A robot's wrist housing is printed nylon, and a steel shaft has to turn it with up to 2.5 N m, either way. Design an insert that takes the shaft's pins and screws and hands the torque to the nylon.

Datum: shaft axis, with height 0 at the shaft's end face.
- Shaft: 16.97 mm diameter, entering from above.
- On a 12 mm circle: two 2 mm dowels at 0° and 180°, reaching to −4, and four M2 screws at 60°, 120°, 240° and 300°, reaching to −3.5.
- Housing: a 42 mm round boss with its top at +2.5; a motor's room begins at −5.7.
- A stop groove, 3.8 mm wide at 17 mm radius, is cut from the top to −0.5. It runs all round but for 62° to either side of 0°.
- 5 a year.

Pins set straight into nylon would each press 208 N onto 2 × 4 mm, 26 MPa back and forth, and work loose. A larger body spreads that. I mill a plate of 28 × 20 × 6 mm from 6061-T6 and bond it into a pocket. Its long flanks have 20 mm of straight edge, which brings the pressure on the nylon to about 6 MPa even if the bond carries nothing.

The plate lies from −4 to +2, so 1.7 mm of nylon remain above the motor's room. It sits 2 mm off the shaft's axis, toward 0°. Centred, its 4 mm corners would reach 15.7 mm out and cut into the groove, which begins at 15.1. Shifted, the corners on the groove's side stop at 14 mm.

A 17 mm pilot, 2 mm deep with a chamfered mouth, centres the shaft. Dowel holes and M2 threads go through the 4 mm below it, all cut in the same set-up as the outline.

The model, in CadQuery:

```python
"""Drive plate. Bonded into the wrist housing. Dowels and screws of the stub end in it, and its long flanks pass the torque to the nylon.
The stub is the brief's shaft. Its end face, the brief's height 0, lies at z = 20 here"""

import math
import cadquery as cq


def polar(radius, angle):
    return (radius * math.cos(math.radians(angle)), radius * math.sin(math.radians(angle)))


bend_bearing_bore = 17
stub_at = 20
stub_spots, stub_dowels, stub_dowel_d = [polar(6, a) for a in (60, 120, 240, 300)], [(6, 0), (-6, 0)], 2
drive_plate, drive_plate_corner, drive_plate_at, drive_plate_under = (28, 20, 6), 4, 2, 16  # takes the bend torque into the wrist


def seat(d, mouth, floor):
    """A bore with a lead-in chamfer."""
    lead = math.copysign(0.5, floor - mouth)
    return (
        cq.Workplane("XZ")
        .polyline([(0, mouth), (d / 2 + 0.5, mouth), (d / 2, mouth + lead), (d / 2, floor), (0, floor)])
        .close()
        .revolve(360, (0, 0, 0), (0, 1, 0))
    )


def bores(d, start, end, spots):
    return cq.Workplane("XY", origin=(0, 0, start)).pushPoints(spots).circle(d / 2).extrude(end - start)


top = drive_plate_under + drive_plate[2]
plate = (
    cq.Workplane("XY", origin=(drive_plate_at, 0, drive_plate_under))
    .box(*drive_plate, centered=(True, True, False))
    .edges("|Z")
    .fillet(drive_plate_corner)
    .cut(seat(bend_bearing_bore, top, stub_at))
    .cut(bores(stub_dowel_d, drive_plate_under, stub_at, stub_dowels))
    .cut(bores(2, drive_plate_under, stub_at, stub_spots))
)

result = plate
```
